Close the underside of a toy quadcopter's battery box so that the cell cannot be taken out without a tool. Measure from the box's rim, which is 3.1 mm above the ground. The opening is 19.5 x 28.3 mm, inside walls 0.9 thick. The side walls end 8.0 above the rim, and their tops are bared by slots 5.0 long, centred 8.2 either side of the middle, which a small screwdriver can reach from outside. Near the rear, 12.6 from the middle, each side wall has a notch 2.8 wide and 4.5 high. Ribs on the side walls, centred 3 either side of the middle, start 2.1 above the rim and hold the cell within 8.35 of the middle. The cell, 16 wide and 7 thick, with a taped rear end 18.4 wide, lies on the cover, and foam above presses it down with about 2 N; it gets warm in flight. The craft weighs 28 g and is dropped from 1.2 m. 100,000 are needed a year.

Four hooks reach up inside the side walls and catch on their tops. The catches are square, so a pull or a fall does not cam them out; each has to be pushed back with a screwdriver.

In ABS, a hook about 1.1 mm thick at its root and 8.15 long bends 0.5 mm to pass the wall. The strain is 1.5 x 1.1 x 0.5 / 8.15² = 1.2 %, which ABS takes. The catch stands 0.15 above the wall, so that it drops in despite moulding scatter; the foam takes up that slack.

Rails beside the hooks and two tongues in the notches locate the cover with 0.1 mm of play. The plate is 1 mm thick, which leaves about 2 mm to the ground, and has four vents of 13 x 1.5 mm. It is injection moulded, and a slide on each side forms the catches.

CAD program (CadQuery, mm):

```python
"""Battery cover, placed as in the craft: z counts from the ground, so the box's rim lies at BOX_Z; the front is at -y."""

import math
import cadquery as cq

WALL = 0.9
DRAFT = 1
FINE_DRAFT = 0.6  # hooks, and the inside of the box walls
COVER_Z = 2.1
BOX_Z = 3.1
TRAY_Z = 11.1
SEAM_Z = 16.4
BODY = 15.3
BOX_W, LIP = 21.6, 0.15
NOTCH_Y = 12.6
NOTCH_W = 2.8
TAB_TOP = 5.2
TAB_R = 0.6
COVER_PLAY, RAIL_X, RAIL_TOP = 0.1, 8.55, 5  # rails inside the box walls locate the cover
HOOK_Y, HOOK_W, HOOK_T, HOOK_BARB, HOOK_SLIT = 8.2, 4.6, 0.95, 0.55, 1
HOOK_PLAY, HOOK_SLACK = 0.05, 0.15  # between a hook and the box wall: beside it, and under its catch
VENT_L, VENT_W, VENT_PITCH = 13, 1.5, 3  # four, between the hooks
BOARD_Z = 13.6


def lean(height, angle=DRAFT):
    return height * math.tan(math.radians(angle))


def block(xs, ys, zs, taper):
    """A block between two values of x, y and z, which narrows by taper from the first z to the second."""
    return (
        cq.Workplane("XY", origin=(sum(xs) / 2, sum(ys) / 2, zs[0]))
        .rect(xs[1] - xs[0], ys[1] - ys[0])
        .extrude(zs[1] - zs[0], taper=taper)
    )


def across(width, middle=0):
    return middle - width / 2, middle + width / 2


def box_outline(z, inset=0.0):
    """Half sizes of the battery box's outside at height z, less inset. Downward its side walls lean in from TRAY_Z, its front and rear walls from SEAM_Z."""
    return BOX_W / 2 - lean(TRAY_Z - z) - inset, BODY - lean(SEAM_Z - z) - inset


def hook_catch():
    """A hook's outer face from root to crest. The catch is square, so that a pull does not cam it out."""
    root = box_outline(BOX_Z, WALL + COVER_PLAY)[0]
    face, catch_z = root - lean(TRAY_Z - BOX_Z, FINE_DRAFT) + HOOK_PLAY, TRAY_Z + HOOK_SLACK
    return (root, BOX_Z), (face, catch_z), (face + HOOK_BARB, catch_z + lean(HOOK_BARB))


x, y = box_outline(BOX_Z, -LIP)
inner_x, inner_y = box_outline(BOX_Z, WALL + COVER_PLAY)
_, (face, _), (crest, crest_z) = hook_catch()

back, tip_z = face - HOOK_T, crest_z + 1.1
hook = (
    cq.Workplane("XZ")
    .polyline([
        (back - lean(tip_z - BOX_Z, FINE_DRAFT), BOX_Z), *hook_catch(), (crest - 0.01, crest_z + 0.2), (face - 0.05, tip_z),
        (back + 0.3, tip_z), (back, tip_z - 0.5),
    ])
    .close()
    .extrude(HOOK_W, both=True)
    .intersect(block((0, BOX_W), across(HOOK_W), (BOX_Z, BOARD_Z), FINE_DRAFT))
)

# between the hooks and in the front corners
rails = [
    block((RAIL_X, inner_x), ys, (BOX_Z, RAIL_TOP), DRAFT).edges(">Z").chamfer(0.25)
    for ys in (across(2 * (HOOK_Y - HOOK_SLIT) - HOOK_W), (-inner_y, -HOOK_Y - HOOK_W / 2 - HOOK_SLIT))
]

# in the notch of the box
tongue = (
    block((inner_x, x - LIP), across(NOTCH_W - 2 * COVER_PLAY, NOTCH_Y), (BOX_Z, TAB_TOP), DRAFT)
    .edges("|X and >Z")
    .fillet(TAB_R)
)

cover = (
    cq.Workplane("XY", origin=(0, 0, COVER_Z))
    .rect(2 * x, 2 * y)
    .extrude(BOX_Z - COVER_Z)
    .edges("|Z")
    .fillet(0.4)
    .edges("<Z")
    .chamfer(0.25)
)
vents = (
    cq.Workplane("XY", origin=(0, 0, COVER_Z))
    .rarray(VENT_L, VENT_PITCH, 1, 4)
    .slot2D(VENT_L, VENT_W)
    .extrude(BOX_Z - COVER_Z)
)
cover = cover.cut(vents)
for feature in (hook.translate((0, -HOOK_Y, 0)), hook.translate((0, HOOK_Y, 0)), *rails, tongue):
    cover = cover.union(feature).union(feature.mirror("YZ"))

result = cover
```
